This ring tops the welded barrel of a vacuum valve, so that the valve's cover can come off for service. All sizes are about the barrel's axis.

- Below: the barrel, outside Ø180, bore Ø175, welded to the ring.
- Above: a cover of Ø200 with a centring spigot of Ø169.8, 2 deep, and six M4 threads, 9 deep, on a circle of 191.
- The valve plate, Ø168, is lifted out with the cover and must pass through.
- Seal: an FKM O-ring, 175 x 3, between ring and cover.
- An air cylinder on the cover pushes the plate shut with up to 4.0 kN. With the barrel vented, that whole force lifts the cover.
- High vacuum inside, bake-out at 120 °C; 40 needed a year.

The bore is 170: the Ø168 plate passes with 1 mm a side, and the cover's spigot centres in it with 0.2 mm of play. Below, a lip of Ø174.2, 2 high, locates the ring in the barrel, with 0.8 mm for a rolled barrel that isn't quite round.

The flange is Ø200 and 8 mm thick. The O-ring's groove is 3.9 wide and 2.3 deep, which squeezes the 3 mm cord by 23% and lets the faces meet metal to metal. It leaves 2.3 mm to the six 4.5 mm screw holes, so the screws stay outside the vacuum. They enter from below into the cover's threads. Each carries 4000/6 = 670 N, or 76 MPa on an M4's 8.8 mm².

The ring is turned from 304, then drilled, and electropolished.

The model, in FreeCAD:

```python
"""Valve rim."""

import FreeCAD as App
import Part
from FreeCAD import Vector

CLEAR = {3: 3.4, 4: 4.5, 5: 5.5, 6: 6.6, 8: 9}
GLAND_DEPTH, GLAND_WIDTH = 0.78, 1.3  # an O-ring's groove, in cords
ROLLED_SLIP = 0.8
WALL = 2.5
PILOT_H = 2
BARREL_D = 180
BONNET_D = 200
VALVE_RIM_T = 8
BONNET_BOLT_R = 95.5
BARREL_BORE = BARREL_D - 2 * WALL
POPPET_D = 168
BONNET_RING = (175, 3)
VALVE_MOUTH = POPPET_D + 2
UP = Vector(0, 0, 1)


def turned(*points):
    """Revolves (diameter, z) points about z."""
    corners = [Vector(d / 2, 0, z) for d, z in points]
    profile = Part.Face(Part.makePolygon(corners + corners[:1]))
    return profile.revolve(Vector(0, 0, 0), UP, 360)


def gland(ring):
    """The groove of an O-ring (bore, cord): its width and its depth."""
    return round(GLAND_WIDTH * ring[1], 1), round(GLAND_DEPTH * ring[1], 1)


def ring_groove(ring, z, way=-1):
    """An O-ring's groove in the face at z."""
    middle, (width, depth) = sum(ring), gland(ring)
    return turned((middle - width, z), (middle + width, z), (middle + width, z + way * depth), (middle - width, z + way * depth))


rim = turned((VALVE_MOUTH, -PILOT_H), (BARREL_BORE - ROLLED_SLIP, -PILOT_H), (BARREL_BORE - ROLLED_SLIP, 0), (BONNET_D, 0), (BONNET_D, VALVE_RIM_T), (VALVE_MOUTH, VALVE_RIM_T))
rim = rim.cut(ring_groove(BONNET_RING, VALVE_RIM_T))
for i in range(6):
    place = App.Rotation(UP, i * 60).multVec(Vector(BONNET_BOLT_R, 0, 0))
    rim = rim.cut(Part.makeCylinder(CLEAR[4] / 2, VALVE_RIM_T, place))

result = rim
Part.show(result)
```
